- Keeps the door of a fused switch shut at ON. A screwdriver outside must free it, and the door must still latch if closed at ON.
- Datum: the door screw's axis and the rear end of its 8 mm shoulder, seen from the front.
- Screw: M6 thread runs 9 mm back from the datum and takes a nut. The catch turns with the screw, 25° clockwise to release.
- Switch lever's finger: 15.5 to 18.5 mm up; rear edge 15 mm behind the datum at 20 mm right. At OFF its tip stands 22 mm right, at ON left of the axis.
- Stop: a 5 mm pin, 29 mm left and 8 mm down when latched, runs in a door plate's arc slot, 3.4 to 6.4 mm in front.
- Return spring: 1.6 mm wire, hooked in 13 mm below the axis.
- Load: a hand pulling the door.
- Indoor; 3,000 a year.

The catch must hook behind a moving finger at ON and miss it at OFF. I cut it from 3 mm S355, bend one leg back and zinc plate it.

The leg's outer face is 19.5 mm right of the axis, 2.7 mm short of the finger's tip at OFF, so the door opens freely. At ON the finger covers the barb. The barb rises to 20.5 mm, 2 mm past the finger's top, and its face lies 18.5 mm back, so the door moves about 4 mm before it is held.

Turned 25°, the barb's top drops to about 11.6 mm and clears the finger by 3.9 mm. Its ramp starts at 12 mm, below the finger, so closing the door at ON pushes the barb down until it snaps up behind.

The 6 mm hole lets the nut clamp the plate against the screw's shoulder, so both turn together. The stop pin presses into a 4.98 mm hole, and a 2.2 mm hole takes the spring.

CAD program (FreeCAD, mm):

```python
"""Door catch. At ON the lever's finger stands in front of the barb; the door screw swings the barb clear, and so does its ramp on shutting."""

import FreeCAD as App
import Part
from FreeCAD import Vector

PLATE = 3  # levers and brackets, bent at one thickness
WIRE_HOLE = 2.2
DOWEL_FIT = 4.98
CATCH_STOP = Vector(-29, -8, 0)
CATCH_TIP = Vector(0, -13, 0)


def slot(start, end, width):
    along = (end - start).normalize() * (width / 2)
    side = Vector(-along.y, along.x, 0)
    outline = [
        Part.Arc(start + side, start - along, start - side),
        Part.LineSegment(start - side, end - side),
        Part.Arc(end - side, end + along, end + side),
        Part.LineSegment(end + side, start + side),
    ]
    wire = Part.Wire([curve.toShape() for curve in outline])
    return Part.Face(wire).extrude(Vector(0, 0, -PLATE))


def prism(points, direction):
    return Part.Face(Part.makePolygon(points + points[:1])).extrude(direction)


leg, barb = 18, -18.5
inside, outside = leg - PLATE / 2, leg + PLATE / 2

section = [(0, 0), (outside, 0), (outside, barb - 6), (inside, barb - 6), (inside, -PLATE), (0, -PLATE)]
bracket = prism([Vector(x, -8, z) for x, z in section], Vector(0, 16, 0))
for corner, radius in ((Vector(inside, 0, -PLATE), PLATE), (Vector(outside, 0, 0), 2 * PLATE)):
    bracket = bracket.makeFillet(radius, [e for e in bracket.Edges if e.CenterOfMass.isEqual(corner, 1e-5)])

profile = [(-8, barb), (-8, barb - 10), (5, barb - 21), (12, barb - 21), (20.5, barb - 2), (20.5, barb)]
nose = prism([Vector(inside, y, z) for y, z in profile], Vector(PLATE, 0, 0))
# the edges across the sheet have their centres at mid-thickness
nose = nose.makeFillet(1, [e for e in nose.Edges if abs(e.CenterOfMass.x - leg) < 1e-5 and e.CenterOfMass.y > 0])

part = bracket.multiFuse([slot(Vector(0, 0, 0), CATCH_STOP, 12), slot(Vector(0, 0, 0), CATCH_TIP, 10), nose])
part = part.removeSplitter()
for point, d in ((Vector(0, 0, 0), 6), (CATCH_STOP, DOWEL_FIT), (CATCH_TIP, WIRE_HOLE)):
    part = part.cut(Part.makeCylinder(d / 2, PLATE + 2, point - Vector(0, 0, PLATE + 1)))

result = part
Part.show(result)
```
